Design the open-topped housing for a vehicle's controls, hung under a frame whose underside is 370 mm above the floor. Datum is the middle of the housing's underside, x towards the vehicle's end. The frame has M10 threads at x ±254, y ±450 and ±900. Thirteen small units, 10 kg in all, and a circuit board stand on its floor between y ±885; the largest is 200 × 260 mm. One is a camera at x 20, y 250 that needs a 44 mm view straight down from 100 mm. The wall facing the vehicle's end needs a service opening, air for 1 kW of electronics, two antennas and a key switch (22.3 mm holes), and a rescue inlet (30.5 mm). Room is limited to x −275 to +400 and y ±1,050. Twelve a year; separate plates, welded on, close both ends.

The camera sets the depth. It must look from 100 mm above the floor, and the frame is at 370, so the tub is 270 mm deep.

One 4 mm S235 sheet is laser-cut and bent four times into floor, two walls and two outward lips. The tub is 460 mm wide and 1,992 long, and the closing plates add 4 mm at each end. The lips stand out 40 mm and carry eight 11 mm holes for the M10 screws. They are reached from below, outside the walls.

The floor holds the pattern of every unit, so no brackets are needed, and a 46 mm hole for the camera's view. In the end wall a 660 × 176 mm doorway gives access to the middle of the tub, with M5 threads round it for a door. Eighteen slots of 90 × 8 mm, in two groups, let air through. Antennas, key and inlet have their standard holes in the same wall. The tub is powder-coated once the closing plates are welded on, as a coat under the seams would burn and spoil them.

The part in CadQuery (millimetres):

```python
"""Control tub."""

import cadquery as cq


def grid(a, b, x=0, y=0):
    """The corners of a rectangle a by b about x, y."""
    return [(x + i * a / 2, y + j * b / 2) for i, j in ((-1, -1), (1, -1), (1, 1), (-1, 1))]


def pair(a, x=0, y=0):
    """Two places a apart along x."""
    return [(x - a / 2, y), (x + a / 2, y)]


CLEAR = {3: 3.4, 4: 4.5, 5: 5.5, 6: 6.6, 8: 9, 10: 11, 12: 13.5, 16: 17.5}
UNDERSIDE = 370
DOME_HOLE = 30.5
CONTROL_HOLE = 22.3  # IEC 60947-5-1 mounting hole D22
BOX_L = 460
BOX_BOTTOM = 100
BOX_T = 4
BOX_LIP = 40
BOX_W = 2000
BOX_H = UNDERSIDE - BOX_BOTTOM
BOX_SCREWS = grid(BOX_L + 48, 1800) + grid(BOX_L + 48, 900)
VENT, VENTS = (8, 90), [(y + 24 * i, 150) for y in (-620, 620) for i in range(-4, 5)]  # slots in the wall that faces the end
ANTENNAS = pair(1660, 0, 150)  # of the pendant's receiver and of the radio
RESCUE_AT, RELEASE_AT = (-330, 135), (-420, 135)  # 24 V rescue inlet and brake release key, beside the control box's door
DOOR_AT = (130, 135)
DOORWAY = (660, 176)
DOOR_SCREWS = grid(690, 200) + [(0, -100), (0, 100)]
UNITS = {
    "Battery": ((380, 600, 260), 10, (300, 500), [(0, -680), (0, 680)]),
    "Main fuse": ((60, 150, 60), 6, (0, 120), [(170, -110)]),
    "Control fuse": ((40, 80, 40), 6, (0, 56), [(180, 30)]),
    "Charge fuse": ((50, 110, 50), 6, (0, 80), [(175, 145)]),
    "Charge contactor": ((70, 90, 80), 6, (0, 66), [(165, 290)]),
    "Contactor": ((100, 130, 110), 6, (0, 106), [(10, -130), (10, 60)]),
    "Bus block": ((100, 520, 70), 6, (0, 480), [(-150, 0)]),
    "Code reader": ((70, 110, 50), 6, (0, 80), [(20, 250)]),
    "Converter": ((160, 90, 70), 6, (130, 0), [(-120, 300)]),
    "Diode module": ((70, 100, 60), 6, (0, 70), [(-130, 440)]),
    "Valve contactor": ((60, 80, 70), 6, (0, 56), [(-165, 130), (-165, 20)]),
    "Network switch": ((80, 160, 50), 6, (0, 130), [(-150, -200)]),
    "Pendant receiver": ((110, 130, 45), 6, (0, 100), [(20, -820)]),
    "Breaker block": ((90, 140, 70), 6, (0, 110), [(130, 240)]),
    "Vehicle controller": ((200, 260, 80), 6, (0, 220), [(0, 0)]),
    "Safety controller": ((130, 220, 110), 6, (0, 180), [(0, -260)]),
    "Radio": ((110, 130, 45), 6, (0, 100), [(0, 820)]),
    "Sounder": ((90, 90, 70), 6, (60, 0), [(-130, 620)]),
    "Release fuse": ((40, 80, 40), 6, (0, 56), [(175, -190)]),
    "Pump unit": ((320, 400, 240), 10, (260, 340), [(0, 0)]),
}
CONTROL_UNITS = ["Converter", "Diode module", "Breaker block", "Valve contactor", "Vehicle controller", "Safety controller", "Network switch",
                 "Pendant receiver", "Radio", "Sounder", "Code reader", "Release fuse"]
LENS_D = 44  # the code reader is the camera that looks down through the floor
BOARD_AT = (60, 440)
BOARD_SCREWS = grid(100, 60)


def rod(d, z0, z1, places=((0, 0),)):
    """Rounds along Z."""
    return cq.Workplane("XY", origin=(0, 0, z0)).pushPoints(places).circle(d / 2).extrude(z1 - z0)


def shifted(places, *origins):
    """A hole pattern, repeated about each origin."""
    return [(x + a, y + b) for a, b in origins for x, y in places]


def unit_screws(name):
    """The screw pattern under a unit."""
    return sorted(set(grid(*UNITS[name][2])))


t = BOX_T
outside, inside = BOX_L / 2, BOX_L / 2 - BOX_T
lip = BOX_L / 2 + BOX_LIP

# The inside radius of the bends is one and a half thicknesses.
tub = (
    cq.Workplane("XZ")
    .polyline([
        (-lip, BOX_H), (-inside, BOX_H), (-inside, t), (inside, t), (inside, BOX_H), (lip, BOX_H),
        (lip, BOX_H - t), (outside, BOX_H - t), (outside, 0), (-outside, 0), (-outside, BOX_H - t), (-lip, BOX_H - t),
    ])
    .close()
    .extrude(BOX_W / 2 - t, both=True)
    .edges("|Y and (not (<Z or >Z or <X or >X))")
    .fillet(1.5 * t)
    .edges("|Y and (<Z or >Z) and (not (<X or >X))")
    .fillet(2.5 * t)
)

tub = tub.cut(rod(CLEAR[10], BOX_H - t, BOX_H, BOX_SCREWS))
for name in CONTROL_UNITS:
    tub = tub.cut(rod(CLEAR[UNITS[name][1]], 0, t, shifted(unit_screws(name), *UNITS[name][3])))
tub = tub.cut(rod(LENS_D + 2, 0, t, UNITS["Code reader"][3]))

wall_openings = (
    cq.Workplane("YZ", origin=(BOX_L / 2, 0, 0))
    .pushPoints(VENTS)
    .slot2D(VENT[1], VENT[0], 90)
    .pushPoints(shifted(DOOR_SCREWS, DOOR_AT))
    .circle(5 / 2)
    .pushPoints(ANTENNAS + [RELEASE_AT])
    .circle(CONTROL_HOLE / 2)
    .pushPoints([RESCUE_AT])
    .circle(DOME_HOLE / 2)
    .extrude(-t)
)
doorway = (
    cq.Workplane("YZ", origin=(BOX_L / 2, *DOOR_AT))
    .rect(*DOORWAY)
    .extrude(-t)
    .edges("|X")
    .fillet(15)
)
tub = tub.cut(wall_openings).cut(doorway)

tub = tub.cut(rod(CLEAR[4], 0, t, shifted(BOARD_SCREWS, BOARD_AT)))

result = tub
```
